Operators of a milling machine wind its table and saddle with three equal cranks, 900 a year, bare-handed and in coolant. The crank fits a 16 mm shaft with a 5 x 5 mm key, and its hub is clamped over a width of 28 mm between a dial's sleeve and an M12 nut; 76 mm from the axis it carries a grip of about 140 g with a 10 mm stem 14 long, whose foot rests 24 above the hub's inner face. The hand pushes with up to 150 N, the crank should not swing round by its own weight, and it must stay within 104 mm of the axis, to keep below the table's top.

A crank that is let go should stay where it is, so the grip needs a counterweight. The shape is three balls on a tapered bar, copied on the lathe from free-cutting steel bar and chromed against coolant. The ball opposite the grip is 36 mm across and weighs 190 g. The 24 mm ball under the grip, with the grip itself, comes to about 185 g at the same 76 mm. The heavy ball sweeps a radius of 94, inside the 104 allowed. The middle ball is 38 across and milled flat on both sides to 28, which leaves faces about 26 wide for sleeve and nut. Beside it the bar is 15 mm thick, and 150 N at 57 mm bend it with 25 N/mm2. The grip's hole is 16 deep for a 14 mm stem and stays blind, so the back of the ball is smooth.

The model, in build123d:

```python
"""Ball crank."""

from typing import NamedTuple
from build123d import *

X = Vector(1, 0, 0)
Z = Vector(0, 0, 1)
ADD = Mode.ADD
CUT = Mode.SUBTRACT


def facing(at, way, across=None):
    """A place whose z points along way, and whose x points across."""
    return Plane(origin=at, z_dir=way, x_dir=across).location


def square_to(axis, w):
    return {"X": Plane.YZ.offset(w), "Y": Plane.XZ.offset(-w), "Z": Plane.XY.offset(w)}[axis]


def block(x0, x1, y0, y1, z0, z1, mode=ADD):
    with Locations(((x0 + x1) / 2, (y0 + y1) / 2, (z0 + z1) / 2)):
        Box(abs(x1 - x0), abs(y1 - y0), abs(z1 - z0), mode=mode)


def rod(axis, d, start, end, at=(0, 0), mode=ADD):
    with Locations(square_to(axis, (start + end) / 2).location * Pos(*at)):
        Cylinder(d / 2, abs(end - start), mode=mode)


def bore(axis, d, start, end, at=(0, 0)):
    rod(axis, d, start, end, at, CUT)


class Key(NamedTuple):
    """A parallel key on the +x side of a shaft along z: sunk so deep, its middle at z, its ends round or square."""
    width: float
    height: float
    length: float
    sunk: float
    shaft: float
    z: float
    square: bool = False

    @property
    def place(self):
        return facing((self.shaft / 2 - self.sunk, 0, self.z), X, Z)


def keyway(key, start, end):
    block(0, key.shaft / 2 - key.sunk + key.height + 0.3, -key.width / 2, key.width / 2, start, end, CUT)


CRANK_SEAT = 58
CRANK_HUB = 28
CRANK_THROW = 76
GRIP_STUD = 10
CRANK_KEY = Key(5, 5, 20, 3, 16, CRANK_SEAT + 12)


def ball_bar():
    """Three balls on a tapered bar along x; the origin is the middle of the hub."""
    with BuildSketch() as side:
        Polygon((-CRANK_THROW, -9.5), (CRANK_THROW, -6.5), (CRANK_THROW, 6.5), (-CRANK_THROW, 9.5), align=None)
        for x, d in ((-CRANK_THROW, 36), (0, 38), (CRANK_THROW, 24)):
            with Locations((x, 0)):
                Circle(d / 2)
        split(bisect_by=Plane.ZX)
        fillet(side.vertices().filter_by_position(Axis.Y, 5, 10), 2.5)
    with BuildPart() as bar:
        revolve(side.sketch, Axis.X)
    return bar.part


with BuildPart() as crank:
    add(ball_bar())
    for side in (-1, 1):
        bore("Z", 36, side * CRANK_HUB / 2, side * 20)
    bore("Z", 16, -20, 20)
    keyway(CRANK_KEY, -20, 20)
    bore("Z", 20, 10, 13, (CRANK_THROW, 0))
    bore("Z", GRIP_STUD, -6, 10, (CRANK_THROW, 0))

result = crank.part
```
